Two parallel members carry the vacuum bars, cups and sensors under a panel loader's lifting column, and users shift these fittings along them for other board sizes. Measured from the left end, the column's deck holds each member at 675 and 1,095 mm, three bar hangers sit at 245, 1,170 and 1,650 mm, and the last fitting's screw is at 1,875 mm; most brackets lie across the member with two M6 screws 30 mm apart. The worst load is 270 N at the first hanger, and the members ride up and down with the lift, so mass counts; 80 are needed a year.

Fittings that must slide along the member call for slots, not drilled holes. Slotted 6063-T6 profile, 60 x 60 mm, has two slots in each side, 30 mm apart, which matches the brackets' screws. They hold anywhere and need no machining.

The first hanger is 675 - 245 = 430 mm from the deck's screws. The load there gives 270 N x 0.43 m = 116 N m. The section has about 45 cm⁴, so the stress is under 8 MPa. The deck holds the member at two places, 1,095 - 675 = 420 mm apart, and between them it bends too, so the sag at the hanger is 270 x 430² x (430 + 420) / (3 x 70,000 x 450,000) = 0.45 mm. Steel tube would need new holes for every position.

I saw it to 1,900 mm, which leaves 25 mm beyond the last screw for its nut. The cut is the only operation; slots and core holes stay open at the ends.

The part in build123d (millimetres):

```python
"""Long profile."""

from build123d import *

CUT = Mode.SUBTRACT
PROFILE, SLOTS, SLOT_LIP = 60, (-15, 15), 2.2
SLOT_SHAPE = ((4.1, 0), (4.1, SLOT_LIP), (8.25, SLOT_LIP), (8.25, 5), (4.25, 9))  # slot 8, 30 series: half width, depth
FRAME_L = 1900


def profile_section():
    """Aluminium profile 60 x 60 with two slots 8 in each side."""
    with BuildSketch(Plane.YZ) as section:
        RectangleRounded(PROFILE, PROFILE, 2)
        with PolarLocations(PROFILE / 2, 4), Locations(*[(0, s) for s in SLOTS]):
            Polygon(*[(-deep, half) for half, deep in SLOT_SHAPE], *[(-deep, -half) for half, deep in SLOT_SHAPE[::-1]], align=None, mode=CUT)
        with GridLocations(PROFILE / 2, PROFILE / 2, 2, 2):
            Circle(6.8 / 2, mode=CUT)
        with PolarLocations(0, 4):
            Polygon((0, 0), (9, -9), (19, -8), (24, -4.5), (27.5, -4.5), (27.5, 4.5), (24, 4.5), (19, 8), (9, 9), align=None, mode=CUT)
    return section.sketch


with BuildPart() as profile:
    extrude(profile_section(), FRAME_L)

result = profile.part
```
